- Turns two lamps into a toy robot's smiling eyes, hides the head's inside, and keeps the visor in place.
- Datum: head centre x = 0, head seam y = 0 with the face toward −y, z from the floor.
- The head is rounded: half width 51.5 and depth 38 at z = 158. The visor's flange lies under it, its back 2.8 inside the head's surface, and frames an area about 87 × 47.
- Front helmet: a screw boss 4.6 across ends at y = −24.2, at (0, 181.3).
- Rear helmet: two stops, 3.4 across, end at y = 0, at (±30, 146).
- Behind it a white pane, x ±35.5 and z 155.5 to 170, spreads the light of lamps at (±22.3, 163).
- It must hold the visor when the toy falls 1 m.
- Make 200,000 a year.

The mask follows the head's curve 2.9 mm under the surface, 0.08 behind the visor's flange, so it backs the flange all round. Its shell is 1 mm thick, moulded in dark ABS so that light leaves only through the eyes.

Each eye is an arch of 12 slots, about 2.6 × 1.6 mm, on a pitch of 4 × 3.2. All 24 lie in front of the white pane. They are cut straight fore and aft, with draft, so the mould needs no slides although the shell is curved.

For fixing, one screw is enough. A flat tab, 1.4 mm thick, lies on the boss at the top. Below, two posts 3.2 mm across reach back to the seam, where the rear helmet's stops meet them. Closing the head therefore backs up the lower edge, which has no screw of its own.

The model, in FreeCAD:

```python
"""Eye mask. Lets the light out as two arched rows of dots, and holds the visor in"""

import math
import FreeCAD as App
import Part
from FreeCAD import Vector

FRONT = -1
DRAFT, CORE_DRAFT = 1, 0.7  # of walls; of bosses, ribs and bores
SCREW_D = 2.3
BOSS_D = 4.6
HEAD = [(131, 34, 24, 2.6), (132.5, 38, 27.5, 2.6), (136, 42.5, 31, 2.6), (141, 47, 34, 2.6), (148, 50, 36.5, 2.6), (158, 51.5, 38, 2.6), (168, 51, 37.5, 2.5), (176, 48.5, 35, 2.5),
        (183, 44.5, 31.5, 2.4), (189, 38.5, 26.5, 2.3), (193.5, 31, 21, 2.2), (196.5, 23, 15.5, 2.1)]
VISOR = [(0, 139.5), (18, 140.1), (31, 141.8), (38, 144.6), (42, 150), (43.2, 158.5), (42.2, 168), (38.5, 176), (32, 181.5), (24, 184.7), (17, 185.7), (13.2, 184.2), (9.6, 179.6), (6, 176.7), (0, 176.2)]
FLANGE = 1.8
MASK_AT = 2.9
MASK_WALL = 1
VISOR_BACK = -17.8
EYE, DOT, DOT_PITCH = (22.3, 158), (2.6, 1.6), (4, 3.2)  # middle of an eye's lowest row
DOTS = [(s * column, row) for s in (1, -1) for column, row in ((2.5, 0), (2.5, 1), (2.5, 2), (1.5, 2), (1.5, 3), (0.5, 3))]
MASK_SCREW, MASK_TAB_Y, MASK_REST = (0, 181.3), -24.2, (30, 146)


def tan(degrees):
    return math.tan(math.radians(degrees))


def at(frame, along, across):
    """The point (x, z) in a frame (x, z, angle)."""
    x, z, angle = frame
    c, s = math.cos(math.radians(angle)), math.sin(math.radians(angle))
    return x + along * c - across * s, z + along * s + across * c


def xz(point, y=0):
    return Vector(point[0], y, point[1])


def both(*points):
    return [(s * x, z) for x, z in points for s in (1, -1)]


def upright(rows):
    return (0, 0, 90), [(z, -half, half, depth, n) for z, half, depth, n in rows]


def lengths(points):
    """How far along the line through points each of them lies."""
    run = [0.0]
    for a, b in zip(points, points[1:]):
        run.append(run[-1] + (b - a).Length)
    return run


def spline(points, first, last):
    """A smooth cubic through points, one unit of parameter apart, with the given end tangents."""
    start, end = points[0] + first * (1 / 3), points[-1] - last * (1 / 3)
    poles = [p * 6 for p in points[1:-1]]
    poles[0] = poles[0] - start * 1.5
    poles[-1] = poles[-1] - end * 1.5
    count = len(poles)
    pivots = [3.5] + [4.0] * (count - 2) + [3.5]
    for i in range(1, count):
        pivots[i] -= 1 / pivots[i - 1]
        poles[i] = poles[i] - poles[i - 1] * (1 / pivots[i - 1])
    poles[-1] = poles[-1] * (1 / pivots[-1])
    for i in reversed(range(count - 1)):
        poles[i] = (poles[i] - poles[i + 1]) * (1 / pivots[i])
    curve = Part.BSplineCurve()
    curve.buildFromPolesMultsKnots([points[0], start, *poles, end, points[-1]], [4] + [1] * count + [4], [float(k) for k in range(count + 2)], False, 3)
    return curve.toShape()


def cross_section(frame, row, tilt):
    """Half a superellipse across the frame. It starts 1 behind the parting and leans in, for draft."""
    along, low, high, depth, n = row
    mid, half, lean = (low + high) / 2, (high - low) / 2, depth * tan(1.5 * DRAFT)
    fine = []
    for k in range(401):
        c, rise = math.cos(k * math.pi / 400), math.sin(k * math.pi / 400) ** (2 / n) if 0 < k < 400 else 0
        y = 1 - (depth + 1) * rise
        fine.append(xz(at(frame, along - tilt * y, mid + (half - lean * rise) * math.copysign(abs(c) ** (2 / n), c)), y))
    run = lengths(fine)
    points = [fine[0]]
    for k in range(1, 12):
        s = run[-1] * k / 12
        i = max(j for j in range(400) if run[j] <= s)
        points.append(fine[i] + (fine[i + 1] - fine[i]) * ((s - run[i]) / (run[i + 1] - run[i])))
    points.append(fine[-1])
    ways = [way.normalize() * (run[-1] / 12) for way in (fine[1] - fine[0], fine[-1] - fine[-2])]
    return Part.Wire([spline(points, *ways), Part.LineSegment(fine[-1], fine[0]).toShape()])


def shrunk(rows, inset):
    """The rows of the surface that lies inset further in."""
    out = []
    for k, row in enumerate(rows):
        normals = []
        for i, sign in ((1, -1), (2, 1), (3, 1)):
            chords = [Vector(b[0] - a[0], sign * (b[i] - a[i]), 0).normalize() for a, b in zip(rows[max(k - 1, 0):k + 1], rows[max(k, 1):k + 2])]
            way = sum(chords, Vector()).normalize()
            normals.append((-way.y, way.x, sign))
        shift = inset if k == 0 else -inset if k == len(rows) - 1 else -inset * sum(n[0] for n in normals) / 3
        out.append((row[0] + shift, *(row[i + 1] - sign * (inset + a * shift) / b for i, (a, b, sign) in enumerate(normals)), row[4]))
    return [out[0], *(r for r in out[1:-1] if out[0][0] + 0.3 < r[0] < out[-1][0] - 0.3), out[-1]]


def even(rows):
    """Rows at even steps, on curves that pass through the given ones and never overshoot them."""
    steps = [math.hypot(b[0] - a[0], max(abs(v - u) for u, v in zip(a[1:4], b[1:4]))) for a, b in zip(rows, rows[1:])]
    rates = [[(v - u) / h for u, v in zip(a, b)] for a, b, h in zip(rows, rows[1:], steps)]
    slopes = [rates[0], *([2 * p * q / (p + q) if p * q > 0 else 0 for p, q in zip(a, b)] for a, b in zip(rates, rates[1:])), rates[-1]]
    out, count = [], 2 * len(rows)
    for i in range(count):
        s, k = i * sum(steps) / (count - 1), 0
        while k < len(steps) - 1 and s > steps[k]:
            s, k = s - steps[k], k + 1
        t, h = s / steps[k], steps[k]
        out.append([(1 + 2 * t) * (1 - t) ** 2 * a + t * (1 - t) ** 2 * h * p + t * t * (3 - 2 * t) * b + t * t * (t - 1) * h * q for a, b, p, q in zip(rows[k], rows[k + 1], slopes[k], slopes[k + 1])])
    return out


def slab(y0, y1):
    return Part.makeBox(600, abs(y1 - y0), 600, Vector(-300, min(y0, y1), -200))


def sculpt(shape, inset=0):
    """The front half of a smooth body through its rows."""
    frame, rows = shape
    rows = even(shrunk(rows, inset))
    sections = [cross_section(frame, row, tan(DRAFT) * (1 - 2 * k / (len(rows) - 1))) for k, row in enumerate(rows)]
    loft = Part.makeLoft(sections, True, False, False, 8)
    return loft.cut(slab(0, 5))


def rod(centre, d, y0, y1, draft=0):
    """A round along y, d across at y0, that widens toward y1 by draft degrees."""
    base, way, length = xz(centre, y0), Vector(0, math.copysign(1, y1 - y0), 0), abs(y1 - y0)
    if draft:
        return Part.makeCone(d / 2, d / 2 + length * tan(draft), length, base, way)
    return Part.makeCylinder(d / 2, length, base, way)


def contour(points, y, grow, curve):
    """A closed line through points, moved out by grow. curve: True for one smooth curve."""
    ring = [Vector(x, z, 0) for x, z in points]
    sense = math.copysign(1, sum(a.cross(b).z for a, b in zip(ring, ring[1:] + ring[:1])))
    moved = []
    for a, b, c in zip(ring[-1:] + ring, ring, ring[1:] + ring[:1]):
        before, after = ((q - p).normalize().cross(Vector(0, 0, sense)) for p, q in ((a, b), (b, c)))
        p = b + (before + after) * (grow / (1 + before.dot(after)))
        moved.append(Vector(p.x, y, p.y))
    if curve:
        line = Part.BSplineCurve()
        line.interpolate(Points=moved, PeriodicFlag=True, Parameters=lengths(ring + ring[:1]))
        return Part.Wire([line.toShape()])
    return Part.makePolygon(moved + moved[:1])


def prism(points, y0, y1, draft=-DRAFT, grow=0, curve=False):
    """An outline drawn along y from y0 to y1; it widens on the way by draft degrees."""
    return Part.makeLoft([contour(points, y0, grow, curve), contour(points, y1, grow + abs(y1 - y0) * tan(draft), curve)], True, True)


def oblong(x0, x1, z0, z1):
    return [(x0, z0), (x1, z0), (x1, z1), (x0, z1)]


def around(point, wide, high):
    return oblong(point[0] - wide / 2, point[0] + wide / 2, point[1] - high / 2, point[1] + high / 2)


def mirrored(half):
    """A whole outline from its left half."""
    return half + [(-x, z) for x, z in half[::-1] if x]


def boss(point, tip, side, d=BOSS_D):
    """A boss that stands on the wall of that side and ends at y = tip."""
    return rod(point, d, tip, side * 45, CORE_DRAFT)


def dome(inset=0):
    return sculpt(upright(HEAD), inset)


def visor_outline(grow):
    return prism(mirrored(VISOR), 1, -45, grow=grow + 0.5, curve=True)


z, posts = MASK_SCREW[1], [boss(p, 0, FRONT, 3.2) for p in both(MASK_REST)]
mask = dome(MASK_AT).common(visor_outline(FLANGE))
mask = mask.cut(dome(MASK_AT + MASK_WALL).cut([prism(oblong(-3.2, 3.2, z - 4.3, z), MASK_TAB_Y + 1.4, -40, CORE_DRAFT), *posts]))
mask = mask.cut(slab(VISOR_BACK, 1).cut(posts))
mask = mask.fuse(prism(oblong(-3, 3, z - 3.8, z + 3), MASK_TAB_Y, MASK_TAB_Y + 1.4, 0)).removeSplitter()
mask = mask.cut(rod(MASK_SCREW, SCREW_D + 0.2, -20, MASK_TAB_Y - 1))
mask = mask.cut([prism(around((s * EYE[0] + column * DOT_PITCH[0], EYE[1] + row * DOT_PITCH[1]), *DOT), -22, -40, grow=0.15) for s in (1, -1) for column, row in DOTS])

result = mask
Part.show(result)
```
